A delivery robot's rear wheel rides on a swinging arm made from an 8 mm steel plate. This part gives the arm its pivot bearing. The datum is the middle of the pivot, outward positive.

- Pivot pin: 12 mm, held in two cheeks whose inner faces are at ±53.8.
- Two plain bushes, 12 x 14 x 15 mm, go in from the ends. Their 1 mm flanges run against the cheeks, with under 1 mm of total play.
- The arm's plate lies from +44 to +52.
- The wheel runs 106 mm outboard of the datum. A bump and a lip together bend the pivot with 160 N m.
- The arm swings about 17 degrees, outdoors.
- 200 a year.

The length follows from the cheeks: 107.6 mm less two flanges and 0.7 mm of play is 104.9 mm. Using all of it spreads the bushes as far apart as possible, which keeps their loads down.

The plate holds the sleeve near one end, so the bending moment is greatest there. An outside of 24 mm and a bore of 14 mm have a section modulus of 1,200 mm³, and 160 N m gives 133 MPa. S235 bears that and welds easily to the plate. The sleeve passes right through the plate, so it can be welded all round.

It is turned and drilled from bar. The bore is reamed to 14 mm only after welding, since the heat would distort a finished bore and pinch the bushes.

The model, in CadQuery:

```python
"""Arm sleeve."""

import cadquery as cq

PIN_PLAY = 0.2
PIVOT_PIN = 120
PIVOT_T = 6
SLEEVE_D = 24
PIVOT_W = PIVOT_PIN - 2 * PIN_PLAY  # the pin's shoulder runs right through both cheeks
SLEEVE_L = PIVOT_W - 2 * PIVOT_T - 2.7  # less two bush flanges and the play

sleeve = (
    cq.Workplane("XY", origin=(0, 0, -SLEEVE_L / 2))
    .circle(SLEEVE_D / 2)
    .circle(14 / 2)
    .extrude(SLEEVE_L)
    .edges("%CIRCLE")
    .chamfer(0.5)
)

result = sleeve
```
